Clinic floors are uneven, so a 300 kg training machine with a 150 kg patient on it stands on adjustable feet, and this part joins one of them to the steel floor beam. The foot's axis lies 25 mm out from the beam's side face, which is flat from 21 to 41 mm above the floor. The foot is 40 mm across, with an M10 stud that ends 44 mm above the floor at its middle setting. It is turned from above by a socket in the stud's end and locked with a 5 mm nut. The machine's base plate passes 74 mm above the floor, 30 mm over the stud, so an angled key goes in from the side, with the grey skirts off. If the machine rocks, one foot may carry half of everything, 2.2 kN. We build 360 of these a year.

The load hangs 25 mm outside the beam, so the part is a short cantilever: 2.2 kN × 25 mm = 55 N m. A lug 40 mm wide and 12 mm thick has 960 mm³ at the beam, which gives 57 MPa, a quarter of S235's yield.

It is laser-cut from plate, with a square end to weld against the beam and an outer end rounded about the foot's axis, so no corner sticks out. An M10 thread goes right through on that axis. Twelve millimetres give 1.2 diameters of thread.

The lug starts at 21 mm, where the beam's flat begins, and ends at 33 mm. The lock nut lies on top up to 38 mm, and 6 mm of stud still stand out for the key. Key and spanner both work above the lug, so to set these feet one reaches in under the base plate from the side, but never under the lug.

The model, in CadQuery:

```python
"""Outrigger. The origin is on the beam's side face, 21 mm above the floor; x points outward and z up."""

import cadquery as cq

FOOT_THREAD = 10
OUTRIGGER_REACH = 25
OUTRIGGER_W = 40
OUTRIGGER_T = 12


result = (
    cq.Workplane("XY")
    .moveTo(0, -OUTRIGGER_W / 2)
    .lineTo(OUTRIGGER_REACH, -OUTRIGGER_W / 2)
    .threePointArc((OUTRIGGER_REACH + OUTRIGGER_W / 2, 0), (OUTRIGGER_REACH, OUTRIGGER_W / 2))
    .lineTo(0, OUTRIGGER_W / 2)
    .close()
    .moveTo(OUTRIGGER_REACH, 0)
    .circle(FOOT_THREAD / 2)
    .extrude(OUTRIGGER_T)
)
```
